- Forms the mouth on a servo motor's data shell into which a sealed, shielded RJ45 plug latches. It is sprayed with water, and the plug is pushed in and pulled out by hand.
- Datum: the centre of the shell's opening, on its outer face; z outward, y up.
- Shell: aluminium wall 2.5 mm thick, with an opening 19.5 × 21 mm (x × y), corner radius 6 mm. Its outer face is 27 mm wide.
- Plug nose: needs a recess of 18.9 × 20.4 mm, corner radius 5.7 mm, at z = 12 mm, tapering to 18.5 × 20 mm at z = 1.5 mm.
- Plug latches: one at each side in x, hooking behind edges 26 mm apart at z = 3 mm.
- RJ45 contacts lie behind the wall. Their passage is 12.4 mm wide from y = −5 to 4.5 mm, with a 6 mm wide channel down to y = −7.5 mm.
- Room behind the wall: its roof is at y = 11.5 mm. A circuit board 22 mm wide, which starts 0.2 mm behind the wall, has its underside at y = −9 mm.
- 4,000 are needed a year.

The plug asks for a thin sleeve with two firm catches, and the shell for a joint that needs little room. Zinc die casting fills thin walls, and its small tabs can be flattened cold. Nickel plating protects the collar from water and the latches' rubbing.

The sleeve measures 21.5 × 23 mm outside, with walls of 1.1 to 1.5 mm around the plug's nose. On each side a ramp 5 mm wide rises toward the shell, so the latch rides up it and drops behind its flat end at z = 3 mm. The die parts in that plane, so the catches need no slides.

A tail of 19.3 × 20.8 mm fits the opening with 0.1 mm all round, which sealing glue fills. Two tabs, 7 mm wide, pass through with the tail and are staked from 1.2 to 2.1 mm thick. They then overlap the wall by 0.7 mm and take the pull of the plug. The lower tab clears the circuit board by only 0.1 mm, so the staking tool must back the tabs' inner faces and let the metal spread outward alone; the upper tab then ends 0.3 mm below the roof. The tail's end is closed except for the RJ45 passage.

CAD program (CadQuery, mm):

```python
"""Socket collar."""

import cadquery as cq

DRAFT = 1
SHELL_WALL = 2.5
COLLAR_W = 21.5
COLLAR_H = 23
COLLAR = 12
LATCH_Z = (3, 7.5)


def oblong(width, height, r):
    return cq.Sketch().rect(width, height).vertices().fillet(r)


def drafted(z, shape, depth, angle=DRAFT):
    """The shape extruded from height z, narrowing by its draft; a negative depth goes the other way."""
    return cq.Workplane("XY", origin=(0, 0, z)).placeSketch(shape).extrude(depth, taper=angle)


def collar_outline(inset=0):
    return oblong(COLLAR_W - 2 * inset, COLLAR_H - 2 * inset, 7 - inset)


def socket_collar(tab_width, tab_height):
    """The mouth for a sealed RJ45 plug. Its latches ride over a ramp at each side and catch behind it; two tabs hold the collar in the shell."""
    low, high = LATCH_Z
    inner = COLLAR_H / 2 - 2.4
    collar = (
        drafted(low, collar_outline(), COLLAR - low)
        .union(drafted(low, collar_outline(), -low))
        .union(drafted(0, collar_outline(1.1), -SHELL_WALL))
    )

    ramp = (
        cq.Workplane("XZ")
        .polyline([(0, low), (13, low), (12.9, low + 1), (COLLAR_W / 2 - 0.2, high), (0, high)])
        .close()
        .revolve(360, (0, 0, 0), (0, 1, 0))
    )
    latches = drafted(low, oblong(26, 5, 1), high - low, 2).intersect(ramp)

    tab_y = inner + tab_width / 2
    tabs = (
        cq.Workplane("XY", origin=(0, 0, -SHELL_WALL))
        .pushPoints([(0, tab_y), (0, -tab_y)])
        .rect(7, tab_width)
        .extrude(-tab_height)
        .edges("|Z")
        .fillet(0.3)
    )
    collar = collar.union(latches).union(tabs)

    collar = collar.cut(drafted(COLLAR, collar_outline(1.3), 1.5 - COLLAR))
    collar = collar.cut(drafted(1.5, collar_outline(2.7), -1.5))

    # the jack's opening: its body, and the narrower slot for its latch
    jack = cq.Workplane("XY").center(0, -0.25).rect(12.4, 9.5).extrude(-SHELL_WALL, taper=DRAFT)
    slot = cq.Workplane("XY").center(0, -3.75).rect(6, 7.5).extrude(-SHELL_WALL, taper=DRAFT)
    return collar.cut(jack).cut(slot)


TAB_SET = (2.1, 0.8)  # thick and high as staked, which is how the part is drawn; the die casts the tabs 1.2 thick and 1.4 high, from the same inner face

result = socket_collar(*TAB_SET)
```
